Outer link for the middle and ring fingers of a child's prosthetic hand; 100 a year, sized to the wearer.

The datum is its hinge pin, x forward and z to the back of the finger. It hinges on a tongue 5 mm wide with a 5 mm radius, whose square nose stands at x 5 from z 0 to 6.2. The pin is a post with a 5.16 × 12.7 mm barrel and a 9.5 mm head at each end. It must stop straight and at 90°.

A 0.9 mm cord arrives on the palm side at z −4.5 and pulls up to 107 N if this finger alone is caught; a 1 mm elastic arrives at z 4.5. Both end here in knots 3 mm across, which must be reachable for repair. The fingertip has to reach x 40.

When all the fingers grip, it presses with only about 1.1 N, yet it should hold a 50 mm bottle against the palm. Liquid rubber will be brushed on the gripping side. Expect 10 N knocks at x 35.

With 1.1 N to spend, shape has to help. Past a knee at x 18 the tip droops by 42°, so it hooks behind the bottle and draws it in. It is printed in PLA, and small bumps on the palm side key the rubber and roughen the grip.

The fork is 12.2 mm wide on the 12.7 mm barrel, so the screw seats on metal and the joint runs free. The slot is 5.4 mm, which leaves cheeks of 3.4 mm. A side knock presses the end of one cheek with about 30 N, 5 mm behind the pin: 150 N mm on some 11 mm³ at the bore, or 14 MPa. Both cheeks are drilled in one pass.

The slot's end meets the tongue's nose when straight, and its palm-side lip stops the tip at 90°.

Cord and elastic run through separate passages into one 4 mm pocket, open on the back, where both knots can be reached.

The model, in build123d:

```python
"""Long tip."""

from functools import cache
from math import atan2, cos, degrees, pi, radians, sin, tan
from types import SimpleNamespace
from build123d import *

BORE, LEAD_IN = 5.3, 0.3  # drilled: a running fit on the barrel
KNOT_D = 3.0
WAY = 2.0  # width of the cord passages
CORD_Z = -4.45
CHANNEL_Z = -3.4
ELASTIC_Z = 4.5
KNOT_Z = (CORD_Z, CORD_Z + KNOT_D + 0.3)  # the cord's and the elastic's knot in the tip's pocket
TIP_LENGTH = {"index": 38, "middle": 40, "ring": 40, "little": 35}
SLOT_W = 5.4
FORK_W = 12.2
BACK, HUB_PLAY = 6.2, 0.4
POCKET_D = 4.0  # holds the knots in the back of each tip
PAD_NOTCH = 3.6
BUMP_R, BUMP_PITCH = 0.65, 2.0
TIP_SECTIONS = 15


class Digit(SimpleNamespace):
    """The sizes of a first segment and its tip."""
    __hash__ = object.__hash__


FINGER = Digit(
    length=25, hub=5, bend=0, flex=80, tip_flex=90, tip=40, outlet=29,
    cores=(4.7, 4.7), lip=(-8.5, -5.4), funnel=28,  # on the cord's side: rear and front core, the lip from the front pin, the floor's slope
    plan=[(3.5, 3.4), (7.5, 6.2), (12, 7.4), (15.5, 7.3), (19.5, 5)],  # bulge: x, half width
    side=[(6.4, -10), (4.6, 0), (3.6, 2.5), (7.5, 5.6), (10, 8), (15.5, 8), (19.5, 4.8), (19.5, -10)],
    top_half=4.5, ball=(13.3, 2.7, 11),  # the cushion on the palm side: x, z, radius
    rows=[(-12, 6.4, 6.0, 4.5), (4, 6.4, 6.0, 4.5), (14, 6.5, 6.4, 3.4), (22, 6.3, 6.8, 3), (30, 5.8, 6.0, 2.8), (38, 5.2, 5.0, 2.5)],
    # tip rows: run, half width, half height, fullness; spine: z, knee, radius, droop
    spine=(0.4, 18, 16, 42), dome=5.4,  # it hooks behind a bottle and draws it against the palm strap
    step=13, slot=14, pocket=31.5, notch=20,
    pad=[(15.3, -4.2), (18.5, -1.6, 4), (24, -1.6, 20), (44, -9)])  # the rubber's upper edge
SIDE = Plane.XZ  # sketches in x and z


def corners(path):
    """Each corner of an open path: the point, its radius, the way in and the angle (left is positive)."""
    points = [Vector(*p[:2]) for p in path]
    for a, b, c, p in zip(points, points[1:], points[2:], path[1:]):
        u, v = (b - a).normalized(), (c - b).normalized()
        yield b, p[2] if len(p) == 3 else 0, u, degrees(atan2(u.cross(v).Z, u.dot(v)))


def outline(points):
    """A closed outline; a third number rounds that corner."""
    turns = []
    for corner, r, way, angle in corners([points[-1], *points, points[0]]):
        reach = r * tan(radians(abs(angle) / 2))
        turns.append((corner - way * reach, way, corner + way.rotate(Axis.Z, angle) * reach, r))
    edges = []
    for (start, way, end, r), following in zip(turns, turns[1:] + turns[:1]):
        edges += [Edge.make_tangent_arc(start, way, end)] if r else []
        edges.append(Edge.make_line(end, following[0]))
    face = Face(Wire(edges))
    return face if face.normal_at().Z > 0 else -face


def both_sides(half, axis=0):
    """Half an outline, and its mirror image in reverse."""
    return [*half, *[tuple(-v if k == axis else v for k, v in enumerate(p)) for p in half[::-1]]]


def across(profile, width, y=0):
    """A profile in x and z, drawn out along y."""
    with BuildPart() as prism:
        extrude(SIDE.offset(-y) * profile, width / 2, both=True)
    return prism.part


def upright(profile, low, high):
    """A profile in x and y, drawn out along z."""
    with BuildPart() as prism:
        extrude(Plane.XY.offset(low) * profile, high - low, dir=(0, 0, 1))
    return prism.part


def passage(points, d=WAY):
    """A round passage through the given points."""
    with BuildPart() as tube:
        with BuildLine() as way:
            Spline(points) if len(points) > 2 else Line(*points)
        with BuildSketch(Plane(way.line @ 0, z_dir=way.line % 0)):
            Circle(d / 2)
        sweep(path=way.line)
    return tube.part


def pin_bore(faces, y=0):
    """A bore along y for a post, with a lead-in at each of the two faces."""
    r, half = BORE / 2, faces / 2
    with BuildPart() as bore:
        with BuildSketch():
            Polygon([(u, v + y) for u, v in both_sides([(0, half + 1), (r + LEAD_IN, half + 1), (r + LEAD_IN, half), (r, half - LEAD_IN)], 1)])
        revolve(axis=Axis.Y)
    return bore.part


def turned(x, z, angle):
    """A point of a segment after it has bent toward the palm."""
    return x * cos(radians(angle)) + z * sin(radians(angle)), z * cos(radians(angle)) - x * sin(radians(angle))


def oval_point(angle, half_a, half_b, fullness):
    """On an oval that is an ellipse at fullness 2 and nearly square at 6."""
    c, s = cos(angle), sin(angle)
    reach = (abs(c) ** fullness + abs(s) ** fullness) ** (-1 / fullness)
    return half_a * reach * c, half_b * reach * s


def oval(half_a, half_b, fullness):
    with BuildSketch() as sketch:
        with BuildLine():
            Spline([oval_point(k * pi / 12, half_a, half_b, fullness) for k in range(24)], periodic=True)
        make_face()
    return sketch.sketch


def first_hit(solid, start, toward):
    """Where a ray first meets the solid: the point and the normal there."""
    return min(solid.find_intersection_points(Axis(start, toward)), key=lambda hit: (hit[0] - Vector(start)).length)


def socket(hub, flex, top):
    """The room for a tongue that points along +x, under the given top line. Its lip stops the tongue after flex degrees."""
    with BuildSketch() as room:
        Circle(hub + HUB_PLAY)
        add(outline([*top, (25, top[-1][1]), (25, -25), turned(25, -hub, flex), turned(0.5, -hub, flex), (top[0][0], 1)]))
    return room.sketch


def on_spine(digit, run):
    """The plane across a tip at that distance along its spine, which runs straight, bends at the knee and runs on."""
    z, knee, radius, droop = digit.spine
    angle = min(max(degrees((run - knee) / radius), 0), droop)
    bent = Pos(knee, 0, z - radius) * Rot(0, angle, 0) * Pos(run - knee - radians(angle) * radius, 0, radius)
    return Plane(bent * Plane.YZ.location)


@cache
def tip_body(digit, grow=0):
    """The tip's outer form, grown or shrunk all over; its sections are evenly spaced, so that it doesn't ripple."""
    (first, *_), (last, end_w, end_h, end_fullness) = digit.rows[0], digit.rows[-1]
    sections = []
    for k in range(TIP_SECTIONS + 1):
        run = first + (last - first) * k / TIP_SECTIONS
        a, b = next((a, b) for a, b in zip(digit.rows, digit.rows[1:]) if run <= b[0])
        half_w, half_h, fullness = [u + (v - u) * (run - a[0]) / (b[0] - a[0]) for u, v in zip(a[1:], b[1:])]
        sections.append((run, half_w + grow, half_h + grow, fullness))
    for angle in map(radians, (31, 57, 80)):
        sections.append((last + (digit.dome + grow) * sin(angle), (end_w + grow) * cos(angle), (end_h + grow) * cos(angle), end_fullness))
    with BuildPart() as body:
        for run, *size in sections:
            with BuildSketch(on_spine(digit, run)):
                add(oval(*size))
        loft()
    return body.part


@cache
def bumps(digit):
    """The places of the grip bumps on the tip's palm side, each with z outward."""
    places = []
    for row in range(int((digit.tip - 4 - digit.pad[0][0]) / BUMP_PITCH)):
        x = digit.pad[0][0] + (row + 1) * BUMP_PITCH
        for column in range(-2, 3 - row % 2):
            y = (column + row % 2 / 2) * BUMP_PITCH * 1.1
            if x > digit.notch + 1.2 or abs(y) > PAD_NOTCH / 2 + 1.2:
                point, normal = first_hit(tip_body(digit), (x, y, -30), (0, 0, 1))
                places.append(Plane(point - normal * BUMP_R / 2, z_dir=normal).location)
    return places


@cache
def bumpy_tip(digit, grow=0):
    """The tip's outer form with its bumps: as printed, or grown by the rubber."""
    with BuildPart() as form:
        add(tip_body(digit, grow))
        with Locations([place * Pos(0, 0, grow) for place in bumps(digit)]):
            Sphere(BUMP_R, rotation=(90, 0, -90))
    return form.part


digit = FINGER
length = TIP_LENGTH["middle"]

hub, shift = digit.hub, length - digit.tip
slot_end, channel_end, pocket = digit.slot + shift, digit.notch + shift - 0.9, digit.pocket + shift
with BuildSketch() as flank:
    Circle(hub)
    add(outline([(0, -hub), (hub, -hub), (hub + 5, -hub - 1.5), (hub + 5, -25), (50, -25), (50, BACK), (0.3, BACK), turned(0, hub, -30), (0, 0)]))
with BuildPart() as tip:
    with Locations((shift, 0, 0)):
        add(bumpy_tip(digit))
    add(across(flank.sketch, 20), mode=Mode.INTERSECT)
    for side in (1, -1):  # flats for the post's heads
        flat = [(-15, FORK_W / 2), (digit.step + shift - 1, FORK_W / 2), (digit.step + shift + 2, 9), (-15, 9)]
        add(upright(outline([(x, side * y) for x, y in flat]), -12, 12), mode=Mode.SUBTRACT)
    slot = socket(hub, digit.bend + digit.tip_flex, [(-hub, BACK + 1)])  # its end meets the tongue's nose when straight
    with Locations(Rot(0, 0, 180)):
        add(across(slot, SLOT_W), mode=Mode.SUBTRACT)
    add(across(outline([(0, CHANNEL_Z), (channel_end, CHANNEL_Z), (channel_end, -15), (0, -15)]), WAY), mode=Mode.SUBTRACT)
    add(passage([(channel_end - 1, 0, CORD_Z), (pocket, 0, CORD_Z)], WAY - 0.2), mode=Mode.SUBTRACT)
    add(across(outline([(0, 3.2), (slot_end, 2.6), (slot_end, 10), (0, 10)]), WAY), mode=Mode.SUBTRACT)
    add(passage([(slot_end - 2, 0, ELASTIC_Z - 0.3), (pocket, 0, KNOT_Z[1])], WAY - 0.2), mode=Mode.SUBTRACT)
    with Locations((pocket, 0, CORD_Z - KNOT_D / 2 - 0.1)):
        Cylinder(POCKET_D / 2, 20, align=(Align.CENTER, Align.CENTER, Align.MIN), mode=Mode.SUBTRACT)
    add(pin_bore(FORK_W), mode=Mode.SUBTRACT)

result = tip.part
```
